- Ties one inner side of a table's leg mounting plate to the table top, so the plate flexes less when the table is pushed sideways.
- Datum: the leg's vertical axis.
- Stands between the plate's upper face and the underside of the top, 90 mm apart.
- Its mid-plane lies 55 mm from the axis, toward the middle of the table.
- Tapped M10 holes come through the plate 50 mm from the axis in that direction and 50 mm to each side. Their edges leave 90 mm between them.
- Holes in the top, 25 mm to each side of the mid-plane, need a clear 30 mm circle, which leaves 20 mm of room.
- Load: at worst 10.5 kN straight down.
- Four per table, 1,200 a year.

A plain rectangle does this job: 60 mm wide, 90 mm high and 8 mm thick, in S355.

The height is the gap it fills. At 60 mm wide it stops 15 mm short of each tapped hole, so its beads stay off the threads. The 8 mm thickness leaves 6 mm on each side for a bead before the clear circles begin.

Strength is no issue. If the web took the whole 10.5 kN, it would see 10,500 / (60 x 8) = 22 MPa, and at 90 mm tall it is too stocky to buckle. What matters is that it joins plate and top, so that side of the plate is no longer free to bend up and down.

The blank is laser cut, tumbled to take off the sharp edges and welded at top and bottom.

CAD program (CadQuery, mm):

```python
"""Corner web, lying flat: its width runs along X and its height along Y. The origin is the web's centre, not the leg's axis."""

import cadquery as cq

APRON_H = 100
PITCH = 50
BACK_ROOM = 30  # free behind an apron hole, for a locking bolt's balls or an M16 nut
RIB_T = 8
MOUNT_T = (PITCH - BACK_ROOM) // 2  # flush with the aprons' lower edge
WEB_W, WEB_H = 60, APRON_H - MOUNT_T

result = cq.Workplane("XY").box(WEB_W, WEB_H, RIB_T)
```
